A spraying drone's frame is two flat plates, one above the other. This part joins them along the left side and carries the shear between the front and rear arms.

Datum: x outward from the frame's middle, y aft, z up from the lower plate's top face; mm.

1. The upper plate's underside is at z = 102.
2. Both plates have 4.5 mm holes for M4 screws at x = 87. Lower: y = −90, −30, −14, 54, 70, 90. Upper: y = −90, −30, 30, 90.
3. Screws can be driven only from outside the plates.
4. A cross beam 50 wide and 30 high lies on the lower plate, centred on y = 20, and passes under or through the part.
5. Room: x from 78 to 102, y from −107 to 107.
6. Each end is pushed up with 210 N; the beam holds the middle down.
7. Damp air with traces of spray. 400 a year.

The part has to meet two plates squarely and carry shear between them, which a channel does in one piece. It is laser-cut from 2.5 mm 5052-H32 sheet, which bends well and resists damp, with two 21 mm flanges turned inward.

The flanges have 5.4 mm holes for self-clinching M4 nuts, since nobody can hold a nut inside once the plates are on.

A notch 52 mm wide and 40 mm high bridges the beam with 1 mm to spare on each side. Its 10 mm corner radii begin level with the beam's top, so they don't foul it.

A window 46 × 66 mm saves about 20 g. It leaves rails 18 mm high above and below. Sharing 210 N over half the window's length, each rail bends with 105 × 23 = 2.4 N m, about 12 MPa. The sheet is far from its limit.

CAD program (build123d, mm):

```python
"""Left side wall."""

import math
from collections import namedtuple
from functools import cache
from build123d import *

LEG_Y = 20
FRAME_H = 102
BEAM_W = 50
BEAM_H = 30
WALL_X, WALL_L, WALL_T, WALL_R, WALL_FLANGE, WALL_PLAY = 100, 200, 2.5, 2.5, 21, 1  # the shear webs between the plates
WALL_SCREW_X, WALL_FOOT_Y, WALL_TOP_Y = 87, (-90, -30, -14, 54, 70, 90), (-90, -30, 30, 90)
WALL_WINDOW, WALL_RAIL, WALL_NOTCH_R = (-86, -40), 18, 10
CLINCH_HOLE = 5.4
UP, DOWN = (0, 0, 1), (0, 0, -1)


def sin(a):
    return math.sin(math.radians(a))


def tan(a):
    return math.tan(math.radians(a))


def outline(points, plane=Plane.XY, radius=0):
    """A face through the corners (u, v) or (u, v, radius) on a plane."""
    stops = []
    for before, here, after in zip(points[-1:] + points[:-1], points, points[1:] + points[:1]):
        p, r = Vector(here[:2]), here[2] if len(here) > 2 else radius
        a, b = (Vector(before[:2]) - p).normalized(), (Vector(after[:2]) - p).normalized()
        half = a.get_angle(b) / 2
        stops.append([p + a * (r / tan(half)), p + (a + b).normalized() * (r / sin(half) - r), p + b * (r / tan(half))] if r else [p])
    edges = []
    for here, after in zip(stops, stops[1:] + stops[:1]):
        if len(here) == 3:
            edges.append(Edge.make_three_point_arc(*here))
        if (here[-1] - after[0]).length > 1e-6:
            edges.append(Edge.make_line(here[-1], after[0]))
    face = Face(Wire(edges))
    return plane * (face if face.normal_at().Z > 0 else -face)


Bore = namedtuple("Bore", "at along d depth tap tap_depth ream sink", defaults=(0, 0, False, 0))


def drill(bores):
    """Cuts the bores into the part being built."""
    cutters = [Solid.make_cylinder(d / 2, deep + 0.2, Plane(b.at, z_dir=b.along).offset(-0.2)) for b in bores for d, deep in ((b.d, b.depth), (b.tap, b.tap_depth)) if d]
    sinks = [Solid.make_cone(b.sink / 2, 0, b.sink / 2, Plane(b.at, z_dir=b.along)) for b in bores if b.sink]
    add(cutters + sinks, mode=Mode.SUBTRACT)


def wall_openings(side=1):
    """In (y, z): the notch that bridges the cross beam, and the window."""
    half, top = BEAM_W / 2 + WALL_PLAY, BEAM_H + WALL_NOTCH_R
    boxes = [(LEG_Y - half, LEG_Y + half, -FRAME_H, top, WALL_NOTCH_R), (*WALL_WINDOW, WALL_RAIL, FRAME_H - WALL_RAIL, 12)]
    return [[(side * y, z, r) for y, z in ((a, low), (b, low), (b, high), (a, high))] for a, b, low, high, r in boxes]


@cache
def make_left_side_wall():
    """A channel between the two plates. Here x = 0 is its outer face, which lies 100 from the frame's middle; y and z are the brief's."""
    t, tip, h = WALL_T, -WALL_FLANGE, FRAME_H
    section = [(tip, 0), (0, 0, WALL_R + t), (0, h, WALL_R + t), (tip, h), (tip, h - t), (-t, h - t, WALL_R), (-t, t, WALL_R), (tip, t)]
    with BuildPart() as wall:
        extrude(outline(section, Plane.XZ), WALL_L / 2, both=True)
        extrude([outline(opening, Plane.YZ) for opening in wall_openings()], 2 * WALL_FLANGE, both=True, mode=Mode.SUBTRACT)
        drill([Bore((WALL_SCREW_X - WALL_X, y, z), way, CLINCH_HOLE, t + 1) for ys, z, way in ((WALL_FOOT_Y, 0, UP), (WALL_TOP_Y, h, DOWN)) for y in ys])
    return wall.part


result = make_left_side_wall()
```
